- Ends a robot's forearm tube and couples it to a port. Datum: the port's flat face, z = 0, z toward the tube.
- Port: recess 70 mm across with a lip up to z = 3.5. Eight M3 hexagon screws stay in it, on a 61 mm circle from 22.5°: 5.5 mm across flats, 6 mm washers, 11.5 mm of shank, of which 6.5 mm must stay in the port. Their heads must pass this part and then be tightened from outside with a 5.5 mm spanner.
- An M2.5 locating screw comes in radially at 0° and z = 1.35, and ends 34 mm from the axis.
- Tube: starts at z = 10, 73 mm outside, bored 67.5 mm for 25 mm. A 4 mm pin crosses its wall at 0°, 12 mm from the end.
- A rubber band, 69 mm bore, covers z = 3.5 to 10 and needs support at both edges.
- Wires run through the middle.
- Bending: 40 N m at rest, 180 N m if the arm jams.
- 1,200 a year.

The spanner needs a way in, so behind a 5 mm rim I turn a groove 4.5 mm wide down to a 50 mm neck. Washer and head take 2.5 mm of it. The rim has eight keyholes: 6.8 mm openings that lead through 13° into 3.4 mm slots.

With its 42 mm bore for the wires, the neck sees 180,000 / 6,160 mm³ = 29 MPa if the arm jams. The rim's root sees about 100 MPa, since the outermost screws pull 1.5 kN each, 5.5 mm outside the neck. The washers press harder, about 140 MPa at 2 kN per screw on what the slots leave. 7075-T6 carries that with a wide margin.

A shoulder only 0.5 mm thick stops the tube and supports the band's far edge. Beyond it a 24 mm spigot, 67.4 mm across, is bonded into the tube with a 0.05 mm film. A shallow groove holds epoxy, and a cross hole takes the pin. The spigot is hollowed to 61 mm to save weight.

It is turned from bar, then milled.

The model, in OpenSCAD:

```openscad
// Forearm stub.
// A small output flange's keyholes on a spigot that is bonded in the forearm tube; its face is z = 0, and the tube lies toward -z, against the brief's z.

$fn = 180;
eps = 0.01;

clearance = 3.4;  // ISO 273 medium, M3
lead_in = 0.4;  // chamfer on pilots, bores and shaft ends
recess_play = 0.1;  // comes off a spigot's diameter in the wide recess of a port
bond_play = 0.1;  // comes off a bonded tube's diameter
// a bonded spigot carries its epoxy in a groove, this far from its end, and is pinned
bond_groove = [16, 21];
bond_groove_deep = 0.2;
bond_pin = 4;
ream_fit = 0.02;  // a dowel's hole is this much under its size to press, and over to slip

// twist-lock coupling between a port and an output flange
flange_d = 70;
flange_thick = 5;
coupling_pcd = 61;
coupling_n = 8;
coupling_angles = [for (k = [0 : coupling_n - 1]) 360 / coupling_n * (k + 0.5)];
keyhole = 6.8;
twist = 13;
locator_m = 2.5;
// the notch that the locating screw enters
notch_r = 34.3;
notch_wide = locator_m + 0.1;
notch_deep = locator_m + 0.4;

forearm_socket = 67.5;
stub_neck = 50;
stub_groove = 4.5;  // the groove takes a 5.5 spanner
stub_shoulder = 0.5;
stub_spigot = 24;
stub_bore = 42;
stub_hollow = 61;
stub_pin_z = 12;
stub_stop = flange_thick + stub_groove + stub_shoulder;

rim = flange_d - recess_play;
spigot = forearm_socket - bond_play;
shoulder = stub_shoulder - stub_stop;
end = -stub_stop - stub_spigot;


// The outline of a round piece through (diameter, z); a third number chamfers that corner.
module half_section(corners) {
    n = len(corners);
    points = [for (c = corners) [c[0] / 2, c[1]]];
    polygon([
        for (k = [0 : n - 1])
            let (here = points[k], beside = [points[(k + n - 1) % n], points[(k + 1) % n]])
                each len(corners[k]) > 2
                    ? [for (p = beside) here + (p - here) / norm(p - here) * corners[k][2]]
                    : [here]
    ]);
}


function arc(r, from, to, steps = 8) =
    [for (i = [0 : steps]) let (a = from + (to - from) * i / steps) r * [cos(a), sin(a)]];


// The heads pass the round openings; a twist brings the shanks into the slots.
module keyholes() {
    r = coupling_pcd / 2;
    for (angle = coupling_angles) {
        polygon(concat(
            arc(r + clearance / 2, angle, angle + twist),
            arc(r - clearance / 2, angle + twist, angle)
        ));
        rotate(angle) translate([r, 0]) circle(d = clearance);
        rotate(angle + twist) translate([r, 0]) circle(d = keyhole);
    }
}


// A round-ended slot that runs outward from r.
module notch(r, wide, reach = 30) {
    hull()
        for (x = [r, r + reach])
            translate([x, 0]) circle(d = wide);
}


// A hole for a bonded joint's pin, from the axis out through the wall.
module cross_hole(d, z) {
    translate([0, 0, z]) rotate([0, 90, 0]) cylinder(d = d, h = flange_d);
}


// (diameter, z) along a spigot, from the groove's far side back to the near one
function glue_groove(d, end) = [
    [d, end + bond_groove[1]],
    [d - 2 * bond_groove_deep, end + bond_groove[1]],
    [d - 2 * bond_groove_deep, end + bond_groove[0]],
    [d, end + bond_groove[0]]
];


module forearm_stub() {
    difference() {
        rotate_extrude()
            half_section(concat(
                [
                    [stub_bore, 0, lead_in],
                    [rim, 0, lead_in],
                    [rim, -flange_thick],
                    [stub_neck, -flange_thick],
                    [stub_neck, shoulder],
                    [rim, shoulder],
                    [rim, -stub_stop],
                    [spigot, -stub_stop]
                ],
                glue_groove(spigot, end),
                [
                    [spigot, end, 0.6],
                    [stub_hollow, end, lead_in],
                    [stub_hollow, shoulder - 5],
                    [stub_bore, shoulder - 5]
                ]
            ));
        translate([0, 0, -flange_thick - eps])
            linear_extrude(flange_thick + 2 * eps) keyholes();
        translate([0, 0, -notch_deep])
            linear_extrude(notch_deep + eps) notch(notch_r, notch_wide);
        cross_hole(bond_pin + ream_fit, -stub_stop - stub_pin_z);
    }
}


forearm_stub();
```
